The pelvis of a dancing toy robot joins gearbox, feet and front caster. Datum: waist axis on the floor; x left, y back, z up, in mm.

- Gearbox flange: underside at z 36.8, 2.3 mm tapping screws at (±15.5, −19) and (±20.3, 16.4).
- Feet: the same screws, entering upward at z 5.9, at (±23.8, −4.3) and (±18, −7.2).
- Caster: 3.6 mm stem at (0, −27.1), its 5.5 mm head resting at z 24; fork top at z 15.15.
- Wheels: 20 across, x ±16.8 to ±20.8, axis y 9, z 10, slid in sideways.
- Gearbox legs and idler come down at x ±10 to ±16, y −0.5 to 13.2.
- Toe lamps, 3.8 across, pass at (±22.2, −11).
- The torso's belt, radius 34, turns above z 33.1, with radius 29.5 free inside.

Feet and torso are each pulled with 90 N. Indoor use, 200,000 a year.

Everything hangs on this piece, so I make it one ABS moulding: a bowl 66 mm across with a 1.8 mm wall and its rim at z 33, just under the belt. It parts at the rim, with the inside on the core.

The four gearbox posts are 5 mm across and stand about 16 mm above the bowl's floor. Alone they would bend under a pull on the torso. Two 1 mm ribs, splayed 60 degrees to either side, tie each post to the bowl up to z 32.5, which leaves only 4.3 mm free.

Four more posts reach down to z 5.9 for the feet.

The caster's bearing runs from z 15.2 up to 24, partly inside the bowl. Over 8.8 mm, 0.2 mm of play lets the stem tilt only 1.3 degrees. A well above it admits the stem's head.

Arches 20.8 mm across let the wheels slide in, openings beside them pass the legs and the idler, and 4.6 mm holes pass the lamps with their leads.

The part in CadQuery (millimetres):

```python
"""Pelvis."""

import math
import cadquery as cq

X, Z = cq.Vector(1, 0, 0), cq.Vector(0, 0, 1)
THIN = 1.6
DRAFT = 0.6
LEAD_IN = 0.3
BITE = 0.8  # how far inside the skin a rib or boss ends
PILOT_D = 1.8
BOSS_D = 5.0
COLLAR_Z = 37.9
COLLAR_T = 2.6
BOWL_R, BOWL_TOP, BOWL_DEPTH, BOWL_FULL, BOWL_WALL = 33, 33, 19.7, 2.35, 1.8
CASE_POSTS = [(15.5, -19), (20.3, 16.4)]
POST_RIB_T, POST_RIB_TOP, POST_RIB_SPLAY = 1, BOWL_TOP - 0.5, 60
ANKLE_POSTS, ANKLE_Z = [(23.8, -4.3), (18, -7.2)], 5.9
ANKLE_WIRE = (22.2, -11)
WIRE_HOLE_D = 4.6
CASTER_Y = -27.1
CASTER_BOSS_D = 8.2
CASTER_NECK_D = 6.3
CASTER_NECK_Z = 15.2
CASTER_BOSS_Z = 17.4
STEM_D = 3.6
STEM_TOP = 24.15
STEM_HEAD_D = 5.5
STEM_PLAY = 0.2
FINAL_MODULE = 0.8
FINAL_TEETH = 14
IDLER_TEETH = 15
WHEEL_D = 20
WHEEL_X = 16.8
CRANK_Y = 14
CASE_X = 11
END_PLAY = 0.15


def tan(angle):
    return math.tan(math.radians(angle))


def toward(point, distance, angle):
    return (point[0] + distance * math.cos(math.radians(angle)), point[1] + distance * math.sin(math.radians(angle)))


def heading(a, b):
    return math.degrees(math.atan2(b[1] - a[1], b[0] - a[0]))


def between(a, b, distance):
    """The point that lies so far from both a and b, on the right of the way from a to b."""
    return toward(a, distance, heading(a, b) - math.degrees(math.acos(math.dist(a, b) / 2 / distance)))


OUTPUT_AT = (CRANK_Y, 30)
AXLE_AT = (9, WHEEL_D / 2)
IDLER_AT = between(OUTPUT_AT, AXLE_AT, FINAL_MODULE * (FINAL_TEETH + IDLER_TEETH) / 2)


def peg(foot, way, d, length, draft=DRAFT):
    """A round boss, pin or hole, d across at its foot, that narrows along its way."""
    foot = cq.Vector(*foot)
    if draft:
        return cq.Solid.makeCone(d / 2, d / 2 - length * tan(draft), length, foot, way)
    return cq.Solid.makeCylinder(d / 2, length, foot, way)


def socket(foot, way, d, length, draft=DRAFT):
    """The same, widening along its way."""
    return peg(foot, way, d, length, -draft)


def pilot(mouth, way, depth):
    """The cored hole that a tapping screw cuts its thread in."""
    return peg(mouth, way, PILOT_D + 0.1, depth)


def lead_in(mouth, way, d, size=LEAD_IN):
    """The chamfer that guides a shaft into a bore."""
    return peg(mouth, way, d + 2 * size, 2 * size, 45)


def bowl_form(inset, top=BOWL_TOP):
    r, depth = BOWL_R - inset, BOWL_DEPTH - inset
    curve = []
    for angle in range(0, 91, 15):
        c, s = math.cos(math.radians(angle)), math.sin(math.radians(angle))
        reach = (abs(c) ** BOWL_FULL + s ** BOWL_FULL) ** (-1 / BOWL_FULL)
        curve.append((r * reach * c, BOWL_TOP - depth * reach * s))
    profile = cq.Workplane("XZ").spline(curve, tangents=[(-0.03, -1), (-1, 0)], scale=False).lineTo(0, top)
    if top > BOWL_TOP:
        profile = profile.lineTo(r + 0.1, top)
    return profile.close().revolve(360, (0, 0, 0), (0, 1, 0)).rotate((0, 0, 0), (0, 0, 1), 100)


def collar_top(x):
    return COLLAR_Z + COLLAR_T / 2 - abs(x) * tan(DRAFT)


def both_sides(points):
    return [(s * x, y) for x, y in points for s in (1, -1)]


def wheel_arch():
    """The left wheel slides in under it."""
    return peg((WHEEL_X - 1, *AXLE_AT), X, WHEEL_D + 0.8, WHEEL_X, 0)


def wheel_ways():
    """Openings in the pelvis, inside the heels, for the case's legs and the idler, and arches that the wheels slide in under."""
    x0, x1 = CASE_X - 2.5, WHEEL_X - 0.1
    y0, y1 = IDLER_AT[0] - 7.8, AXLE_AT[0] + 6.4
    return (
        cq.Workplane("XY", origin=(x0, y0, 10))
        .box(x1 - x0, y1 - y0, 16, centered=False)
        .edges("|Z")
        .fillet(1)
        .union(wheel_arch())
        .mirror("YZ", union=True)
    )


def caster_well():
    return socket((0, CASTER_Y, STEM_TOP - END_PLAY), Z, STEM_HEAD_D + 0.4, 15)


rib_foot = BOWL_TOP - BOWL_DEPTH
rib_height = POST_RIB_TOP - rib_foot
rib_spread = 2 * rib_height * tan(DRAFT)
rib = (
    cq.Workplane("XY", origin=(0, 0, rib_foot))
    .center((PILOT_D + BOWL_R / 2) / 2, 0)
    .rect(BOWL_R / 2 - PILOT_D + rib_spread, POST_RIB_T + rib_spread)
    .extrude(rib_height, taper=DRAFT)
)

# for the gear case, each tied to the bowl by two splayed ribs
posts = cq.Workplane("XY")
for x, y in both_sides(CASE_POSTS):
    posts = posts.union(socket((x, y, 2 * COLLAR_Z - collar_top(x)), -Z, BOSS_D, 22))
    for s in (1, -1):
        angle = heading((0, 0), (x, y)) + s * POST_RIB_SPLAY
        posts = posts.union(rib.rotate((0, 0, 0), (0, 0, 1), angle).translate((x, y, 0)))
posts = posts.intersect(bowl_form(BITE, COLLAR_Z))

pelvis = (
    bowl_form(0)
    .union(socket((0, CASTER_Y, CASTER_BOSS_Z), Z, CASTER_BOSS_D, 12))
    .union(socket((0, CASTER_Y, CASTER_NECK_Z), Z, CASTER_NECK_D, 3, 1))
)
for x, y in both_sides(ANKLE_POSTS):
    pelvis = pelvis.union(socket((x, y, ANKLE_Z), Z, BOSS_D, 17))
pelvis = pelvis.cut(bowl_form(BOWL_WALL, COLLAR_Z))

# the caster's bearing runs on up inside the bowl
seat, bore = STEM_TOP - END_PLAY, STEM_D + STEM_PLAY
pelvis = (
    pelvis.union(posts)
    .union(socket((0, CASTER_Y, seat), -Z, STEM_D + 2 * THIN, seat - CASTER_BOSS_Z - 1))
    .cut(caster_well())
    .cut(peg((0, CASTER_Y, seat), -Z, bore, seat - CASTER_NECK_Z, 0))
    .cut(lead_in((0, CASTER_Y, seat), -Z, bore))
)
for x, y in both_sides(CASE_POSTS):
    pelvis = pelvis.cut(pilot((x, y, COLLAR_Z), -Z, 15))
for x, y in both_sides(ANKLE_POSTS):
    pelvis = pelvis.cut(pilot((x, y, ANKLE_Z), Z, 9.5))
pelvis = pelvis.cut(wheel_ways())
for x, y in both_sides([ANKLE_WIRE]):
    pelvis = pelvis.cut(peg((x, y, 10), Z, WIRE_HOLE_D, 20, 0))

result = pelvis
```
